This is the turning core of a pressure-washer pivot. It takes water from a swinging inlet plug and passes it to a fixed body at every angle. Measure from its near end, along its axis.

It turns in an 18 mm bore, with 37.3 mm between a circlip and the end wall. The body's 4 mm outlet opens at 7.6 mm. The inlet plug enters square to the axis at 21.9 mm. Its 13.5 mm neck seats 5.8 mm from the axis, and its M10 × 0.75 end reaches 9.3 mm beyond that seat, with a 9 × 1.5 O-ring behind the thread.

At the far end a lock plunger's blade, 8.45 mm wide and 5.5 mm long, turns with the spool. Its back slides between 28.8 and 31.8 mm, pushed outward by a 5.6 mm spring.

Pressure is 310 bar, lock torque 7.2 Nm, and the plug is tightened to 12 Nm and bent by 8.4 Nm. Make 20,000 a year.

Water has to leave at any angle without pushing the spool endwise. A 4 mm groove therefore runs all round at the outlet, with a seal groove of one diameter on each side so that the pressure forces cancel. At 15.5 mm diameter they squeeze a 1.5 mm O-ring by 17%, and their 3 mm width also takes a 1 mm back-up ring.

It is turned from brass C360 bar, then drilled and milled. The plug's seat is sunk to 5.8 mm from the axis. There the spool is still 13.7 mm wide, so the 13.5 mm neck bears on a closed ring.

A 4.2 mm duct leans 10° so that it opens mostly below the plug's threaded end. Its outer end is stepped to 5 mm for a sealing plug. A 4 mm cross hole joins duct and groove.

An open slot 8.5 mm wide drives the blade. Its floor at 28.8 mm ends the plunger's stroke.

CAD program (CadQuery, mm):

```python
"""Spool."""

import math
import cadquery as cq

PRESS = 3  # the lock plunger's stroke
PLUG_THREAD = (10, 0.75)
SQUEEZED = 1.2
BORE = 18
DRIVE_W = 8.5
BLADE_L = 5.5
SPOOL_D = BORE - 0.06
END_PLAY = 0.1
WATER_AT, WATER_D, WATER_W = 7.6, 13.5, 4
SEAL_OFF = 4.5
SEAL_D = 15.5
SEAL_W = 3
PORT_AT, PORT_SEAT, PORT_SEAT_D, PORT_TAP, PORT_CORE, PORT_FLOOR = 21.9, 5.8, 14, 10.5, 9.2, -6  # the seat lies deep enough to be a closed ring
WAY_D, DUCT_D, DUCT_L, DUCT_OFF, DUCT_LEAN = 4, 4.2, 19.5, 1.8, 10
STOPPER_D = 5
STOPPER_SEAT = 5.7
CROSS_DEPTH = 3.5
DRIVE_AT = PORT_AT + 6.9
SPOOL_L = DRIVE_AT + PRESS + BLADE_L - END_PLAY
PLUG_RELIEF_D = 9
PLUG_RELIEF_W = 2.4
PORT_GLAND_D = PLUG_RELIEF_D + 2 * SQUEEZED
GLAND_LEAD = 0.2


def tan(degrees):
    return math.tan(math.radians(degrees))


def radial(degrees):
    """The direction in the XZ plane at this angle from the spool's axis, positive toward +X."""
    return cq.Vector(math.sin(math.radians(degrees)), 0, math.cos(math.radians(degrees)))


def duct(depth):
    """A plane across the spool's duct, at this depth, facing out."""
    way = radial(-DUCT_LEAN)
    return cq.Plane(cq.Vector(-DUCT_OFF, 0, 0) + way * depth, xDir=(0, 1, 0), normal=way * -1)


def drilled(plane, d, depth, angle=118):
    """The room that a drill leaves from the plane down, with its point."""
    hole = (
        cq.Workplane("XZ")
        .polyline([(0, 0), (0, -depth - d / 2 / tan(angle / 2)), (d / 2, -depth), (d / 2, 0)])
        .close()
        .revolve(360, (0, 0, 0), (0, 1, 0))
    )
    return cq.Workplane(obj=hole.val().moved(plane.location))


SPOOL = [(SPOOL_D / 2 - 0.3, 0), (SPOOL_D / 2, 0.3), (SPOOL_D / 2, SPOOL_L - 0.3), (SPOOL_D / 2 - 0.3, SPOOL_L)]
SPOOL_GROOVES = [(SEAL_D, WATER_AT - SEAL_OFF, SEAL_W), (WATER_D, WATER_AT, WATER_W), (SEAL_D, WATER_AT + SEAL_OFF, SEAL_W)]

outline = [(0, 0), *SPOOL[:2]]
for d, at, width in SPOOL_GROOVES:
    low, high = at - width / 2, at + width / 2
    outline += [(SPOOL_D / 2, low), (d / 2, low), (d / 2, high), (SPOOL_D / 2, high)]
outline += [*SPOOL[2:], (0, SPOOL_L)]
spool = cq.Workplane("XZ").polyline(outline).close().revolve(360, (0, 0, 0), (0, 1, 0))

# the plug's port: seat, gland and thread
port = cq.Plane((PORT_SEAT, 0, PORT_AT), xDir=(0, 0, -1), normal=(1, 0, 0))
lead_l = GLAND_LEAD / tan(30)
lead = cq.Solid.makeCone(PORT_GLAND_D / 2, PORT_GLAND_D / 2 + GLAND_LEAD, lead_l, cq.Vector(0, 0, -lead_l))
spool = (
    spool.cut(cq.Workplane(port).circle(PORT_SEAT_D / 2).extrude(BORE))
    .cut(cq.Workplane(obj=lead.moved(port.location)))
    .cut(cq.Workplane(port).circle(PORT_GLAND_D / 2).extrude(-PLUG_RELIEF_W))
    .cut(cq.Workplane(port).circle(PLUG_THREAD[0] / 2).extrude(-PORT_TAP))
    .cut(cq.Workplane(port).circle(PORT_CORE / 2).extrude(PORT_FLOOR - PORT_SEAT))
)

# the duct leans to pass under the plug's end
spool = spool.cut(drilled(duct(0), DUCT_D, DUCT_L))
# the stopper's seat
spool = spool.cut(drilled(duct(-1), STOPPER_D, STOPPER_SEAT + 1))
# cross hole from the water groove
cross = cq.Plane((-WATER_D / 2 - 1, 0, WATER_AT), xDir=(0, 0, 1), normal=(-1, 0, 0))
spool = spool.cut(drilled(cross, WAY_D, CROSS_DEPTH + 1))

# open slot for the plunger's blade
slot = cq.Workplane("XY", origin=(0, 0, DRIVE_AT)).box(DRIVE_W, BORE, BORE, centered=(True, True, False))
spool = spool.cut(slot)

result = spool
```
